- Job: floor of a small wooden toy car, carrying everything else. 20,000 a year.
- Datum: middle of the rear axle; x forward, y left.
- Underside rests on two side plates, 5 mm above the axles. A motor lies on the top face, which must be 7 mm above them.
- Side plates: tabs 10 × 2 mm at x 0 and 55.5, y ±29. Their posts rise behind x −14.5, between y ±28 and ±30.
- Motor clips: tabs 14 × 2 mm at x 55.5, y 13.1 and −14.2.
- Each of these six tabs is split for a 2.3 mm tapping screw, driven in from the deck's other face, whose head clamps the deck.
- Gear: 25.1 mm across, 2 mm thick, on the front axle (x 55.5) at y 22, moving ±1 mm sideways.
- Wheels: inner faces at y ±36.5 at the nearest.
- 2.3 mm tapping screws at (−2.7, −2.8), (30.1, −2.8), (30.2, 17.6), (−15.5, 17.1); a 0.8 mm wire hook near (−21.4, 13.7).
- Load: 50 N over 61.5 × 33 mm around (13.7, −2.8).
- Rounded nose with two lamp openings, ending before x 90.

The two faces are fixed 2 mm apart, so this is a flat sheet with many openings. Laser-cut 2 mm plywood gives them all in one pass without a die, and crossed plies resist splitting between the slots.

Under 50 N the deck spans 58 mm between the side plates. About 520 N mm on a 61.5 × 2 mm section gives 13 MPa, which is modest for plywood whose face grain runs across the car. With lengthwise grain the middle one of three equal plies would carry nearly all of it, at about 114 MPa, and basswood breaks near 60 MPa. So the deck must be cut with its face grain along y.

- Tab slots have 0.2 mm of play. A 2.5 mm circle in the middle of each lets the screw's shank through.
- The gear is 23.0 mm wide where it meets the underside. The slot is 25 × 6 mm, leaving 1 mm at each end and 1 mm at the side at full float.
- The deck is 70 mm wide, 1.5 mm from the nearest wheel position.
- Behind x −14.2 it narrows to 55.6 mm, so the posts pass with 0.2 mm each side.
- Screw and hook holes are 1.6 mm, so a 2.3 mm screw cuts its own thread.
- The nose is an arc ending at x 83, with two angular lamp openings.

CAD program (build123d, mm):

```python
"""Deck. x and y start at the middle of the rear axle; z = 0 is the underside, 5 mm above that axle."""

from build123d import *

PLY = 2
SLOT_PLAY = 0.2
PILOT_D = 1.6
CLEAR_D = 2.5
WHEELBASE = 55.5
DECK_HALF = 35
WAIST_HALF = 33
WAIST_X = (18.5, 23.5, 42, 46)
NOSE_X, NOSE_ROOT_X = 83, 67.5
WING_X, WING_CHAMFER = -14.2, 3
TAIL_X, TAIL_HALF, TAIL_CHAMFER = -28, 27.8, 3
LIGHT = [(75.7, 2.6), (79.3, 2.6), (80.2, 4.5), (73.8, 18.4), (72.5, 18.4), (72.5, 9.3)]
GEAR_SLOT = (25, 6)
PLATE_Y = 29
PLATE_TAB = 10
CLIP_TAB = 14
CLIP_PLAY = 0.1
GEAR_Y = 22
MOTOR_Y = 12
MOTOR_L = 25.1
CAP_CLIP_Y = MOTOR_Y - MOTOR_L - CLIP_PLAY - PLY / 2
SHAFT_CLIP_Y = MOTOR_Y + CLIP_PLAY + PLY / 2
HOLDER_AT = (13.7, -2.8)
FLOOR_HOLES = 5
FLOOR_PITCH = 8.2
BOARD_AT = (20.8, 25)
BOARD_SCREW = (9.4, -7.4)
ANTENNA_AT, ANTENNA_TURN = (-15.5, 17.1), 16
ANTENNA_R = 1.65
HOOK_L = 7
HOOK_SHIFT = 0.35


def both_sides(half):
    """A half outline at +y, continued by its mirror image."""
    return half + [(x, -y) for x, y in reversed(half) if y]


def tab_slot(length):
    """The slot for a split tab, eased in the middle for the screw's shank."""
    with BuildSketch(mode=Mode.PRIVATE) as slot:
        Rectangle(length + SLOT_PLAY, PLY + SLOT_PLAY)
        Circle(CLEAR_D / 2)
    return slot.sketch


def on_board(point):
    return BOARD_AT[0] + point[0], BOARD_AT[1] + point[1]


HOLDER_SCREWS = [(HOLDER_AT[0] + side * FLOOR_PITCH * (FLOOR_HOLES - 1) / 2, HOLDER_AT[1]) for side in (-1, 1)]
PLATE_SCREWS = [(x, side * PLATE_Y) for side in (-1, 1) for x in (0, WHEELBASE)]
CLIP_SCREWS = [(WHEELBASE, CAP_CLIP_Y), (WHEELBASE, SHAFT_CLIP_Y)]
HOOK_HOLE = Vector(ANTENNA_AT) + Vector(HOOK_SHIFT - HOOK_L, -ANTENNA_R).rotate(Axis.Z, ANTENNA_TURN)

left = [(NOSE_ROOT_X, DECK_HALF), (WAIST_X[3], DECK_HALF), (WAIST_X[2], WAIST_HALF), (WAIST_X[1], WAIST_HALF),
        (WAIST_X[0], DECK_HALF), (WING_X + WING_CHAMFER, DECK_HALF), (WING_X, DECK_HALF - WING_CHAMFER),
        (WING_X, TAIL_HALF), (TAIL_X + TAIL_CHAMFER, TAIL_HALF), (TAIL_X, TAIL_HALF - TAIL_CHAMFER)]
with BuildPart() as deck:
    with BuildSketch():
        with BuildLine():
            Polyline(both_sides(left))
            ThreePointArc((NOSE_ROOT_X, -DECK_HALF), (NOSE_X, 0), (NOSE_ROOT_X, DECK_HALF))
        make_face()
        Polygon(LIGHT, align=None, mode=Mode.SUBTRACT)
        Polygon([(x, -y) for x, y in reversed(LIGHT)], align=None, mode=Mode.SUBTRACT)
        with Locations(PLATE_SCREWS):
            add(tab_slot(PLATE_TAB), mode=Mode.SUBTRACT)
        with Locations(CLIP_SCREWS):
            add(tab_slot(CLIP_TAB), mode=Mode.SUBTRACT)
        with Locations((WHEELBASE, GEAR_Y)):
            Rectangle(*GEAR_SLOT, mode=Mode.SUBTRACT)
        with Locations(*HOLDER_SCREWS, on_board(BOARD_SCREW), ANTENNA_AT, HOOK_HOLE):
            Circle(PILOT_D / 2, mode=Mode.SUBTRACT)
    extrude(amount=PLY)

result = deck.part
```
